A nut is wanted for the cable end of an outdoor plug. It closes a plastic clamp round the cable, is tightened by spanner to 3 N m, and must not work loose.

It screws on a metal spigot with a Pg13.5 thread (20.4 over the crests, bevelled to 18.9 at its end, pitch 1.41), which has a shoulder 12 mm below its end. Taking the spigot's end as zero, the clamp's fingers stand out beyond it. They are 18.8 across from 2.6 to 3.2, then slope inward at 40 degrees to the axis and end at 4.2. The nut has to push them in by 2.5 mm, then come up hard against the spigot's end, so that nobody bends them further.

Cables of up to 11 mm pass through. Limit the width to 32 mm. Expect knocks, spray and oil, and 20,000 pieces a year.

The fingers' slope sets the inside: a smooth cone, also at 40 degrees, from 19.2 mm down to a 12.5 hole for the cable. Pushing them in by 2.5 mm takes 2.5 / tan 40° = 3 mm of travel, or 2.1 turns. The cone starts 9 mm deep, at a step whose edge lands on the spigot's bevel just after this travel.

In front of the step are 7 mm of thread and a 2 mm relief for the tool. The thread's lead angle is 1.3 degrees, so friction should keep the nut tight; vibration is to be tested.

I turn it from C360 brass, mill the flats and nickel plate it. The body is 22 mm across, which leaves 0.8 mm over the thread. The hexagon is 23 across flats, with its corners turned down to 25.3. It lies over the relief, where it leaves at least 1.2 mm of wall. The cable end is rounded by 3 mm, and the hole's edge is bevelled so that it doesn't cut the jacket.

The part in build123d (millimetres):

```python
"""Gland nut. Heights count from its threaded end, not from the spigot's end; the cable end is up."""

from math import radians, tan
from build123d import *

GLAND_D = 20.4
GLAND_MINOR = 19.2
RELIEF_W = 2  # behind the thread
EDGE = 0.3
CABLE_HOLE = 12.5
NUT_D, NUT_L, NUT_ROUND = 22, 14, 3
HEX_AF, HEX_CORNER_D, HEX_Z, HEX_H, HEX_CHAMFER = 23, 25.3, 4.8, 4.8, 25
NUT_DEPTH, NUT_RELIEF_D = 9, 20.6
CONE_D, CONE_ANGLE = GLAND_MINOR, 40  # closes the clamp's fingers
CONE_SLOPE = tan(radians(CONE_ANGLE))
CONE_TOP = NUT_DEPTH + (CONE_D - CABLE_HOLE) / 2 / CONE_SLOPE


def half_section(*corners):
    """Half the section of a round piece, from (diameter, height) corners."""
    return Polygon(*[(d / 2, z) for d, z in corners], align=None)


def corner(sketch, d, z):
    return sketch.vertices().sort_by_distance((d / 2, z, 0))[0]


relief_z, rise = NUT_DEPTH - RELIEF_W, (HEX_CORNER_D - NUT_D) / 2 * tan(radians(HEX_CHAMFER))
with BuildPart() as nut:
    with BuildSketch(Plane.XZ) as section:
        half_section(
            (GLAND_D, 0), (NUT_D, 0), (NUT_D, HEX_Z), (HEX_CORNER_D, HEX_Z + rise), (HEX_CORNER_D, HEX_Z + HEX_H - rise),
            (NUT_D, HEX_Z + HEX_H), (NUT_D, NUT_L), (CABLE_HOLE, NUT_L), (CABLE_HOLE, CONE_TOP), (CONE_D, NUT_DEPTH),
            (NUT_RELIEF_D, NUT_DEPTH), (NUT_RELIEF_D, relief_z), (GLAND_D, relief_z))
        fillet(corner(section, NUT_D, NUT_L), NUT_ROUND)
        chamfer([corner(section, NUT_D, 0), corner(section, CABLE_HOLE, NUT_L)], EDGE)
    revolve(axis=Axis.Z)
    with BuildSketch():
        RegularPolygon(HEX_AF / 2, 6, major_radius=False)
    extrude(amount=NUT_L, mode=Mode.INTERSECT)

result = nut.part
```
